This part joins the magnet ring of a drone's outrunner motor to its shaft and propeller. Heights are from the shaft's flange face.

- The flange is 40 mm across, with a 15 mm pilot rising from it. Threads: four M5 at (±11, ±9), and two M4 at (0, ±15.5) that hold this part when the propeller is off.
- The propeller hub seats at +6 mm and is clamped by the M5 screws. Two pockets in its underside, 7.5 mm wide and 4.5 mm deep, take the M4 screws' heads. Its two blade screws, with 13 mm nuts, hang down to -4 mm at (0, ±45).
- The magnet ring is 138 mm inside and 142 mm outside, with its top at -5 mm. It has three radial M3 clearance holes at -9 mm. The magnets inside it reach up to -15 mm.
- The windings are 122 mm across, reach up to -10 mm and need cooling air.

Peak torque is 26 N m at up to 2,600 rpm, outdoors. We need 240 a year.

Magnet ring and shaft must run true to each other, so this is a lathe job: 6061-T6, with the ring's spigot and the 15 mm pilot bore turned in one set-up. The spigot is 0.04 mm under the ring's bore, which leaves room for adhesive. Three M3 threads in the skirt back up the bond.

The middle is a 52 mm boss, 6 mm thick, clamped between flange and hub. Outside it the web is only 3 mm. Six vents between 32 and 58 mm radius let air through to the windings. They are placed so that the two blade nuts hang inside vents; a solid web would foul them.

Six spokes, 14 mm wide, carry the torque. Each takes about 96 N sideways: 96 x 13 / 98 = 13 MPa. The vents' corners have 5.5 mm radii, which suit a milling cutter and ease the stress. A 146 mm rim covers the ring's top edge. The part is anodised, with its fits masked.

CAD program (CadQuery, mm):

```python
"""Rotor cap. The shaft's flange face lies at z = 125."""

import cadquery as cq

LEAD_IN = 0.5
BEARING_BORE = 15
RING_BORE = 138
RING_Z = 78
RING_H = 42
CAP_D, CAP_TOP, CAP_T, CAP_SKIRT, CAP_RECESS_D, CAP_BOSS_D, HUB_Z = 146, 128, 3, 8, 132, 52, 131
VENTS, VENT_R, VENT_SPOKE, VENT_CORNER = 6, (32, 58), 14, 5.5
HUB_SCREW = (9, 11)
BELL_SCREW_R = 15.5  # the bell has two screws of its own, and their heads key the hub

FLANGE_TOP = CAP_TOP - CAP_T
RING_TOP = RING_Z + RING_H
CAP_SPIGOT_R = RING_BORE / 2 - 0.02  # the magnet ring is bonded on it, and three screws under the cap's rim drive it
RING_SCREW_Z = RING_TOP - CAP_SKIRT / 2


def cap_profile():
    skirt, pilot = RING_TOP - CAP_SKIRT, BEARING_BORE / 2
    return [(pilot, FLANGE_TOP), (CAP_RECESS_D / 2, FLANGE_TOP), (CAP_RECESS_D / 2, skirt), (CAP_SPIGOT_R - LEAD_IN, skirt), (CAP_SPIGOT_R, skirt + 1),
            (CAP_SPIGOT_R, RING_TOP), (CAP_D / 2, RING_TOP), (CAP_D / 2, CAP_TOP - 3), (CAP_D / 2 - 3, CAP_TOP), (CAP_BOSS_D / 2 + 3, CAP_TOP),
            (CAP_BOSS_D / 2, HUB_Z), (pilot, HUB_Z)]


cap = cq.Workplane("XZ").polyline(cap_profile()).close().revolve(360, (0, 0, 0), (0, 1, 0))

# the hub's length lies along y
flange = cq.Workplane("XY", origin=(0, 0, FLANGE_TOP))
flange_screws = flange.rarray(2 * HUB_SCREW[1], 2 * HUB_SCREW[0], 2, 2).circle(5.5 / 2).extrude(HUB_Z - FLANGE_TOP)
bell_screws = flange.pushPoints([(0, -BELL_SCREW_R), (0, BELL_SCREW_R)]).circle(4.5 / 2).extrude(HUB_Z - FLANGE_TOP)
cap = cap.cut(flange_screws).cut(bell_screws)

ring_screw = cq.Workplane("YZ", origin=(RING_BORE / 2, 0, RING_SCREW_Z)).circle(3 / 2).extrude(-3.1)
for k in range(3):
    cap = cap.cut(ring_screw.rotate((0, 0, 0), (0, 0, 1), 120 * k))

vents = (
    cq.Sketch()
    .circle(VENT_R[1])
    .circle(VENT_R[0], mode="s")
    .parray(VENT_R[1] / 2 + 5, 0, 360, VENTS)
    .rect(VENT_R[1], VENT_SPOKE, mode="s")
    .reset()
    .vertices()
    .fillet(VENT_CORNER)
    .reset()
)
cap = cap.cut(cq.Workplane("XY", origin=(0, 0, FLANGE_TOP)).placeSketch(vents).extrude(CAP_T))

result = cap
```
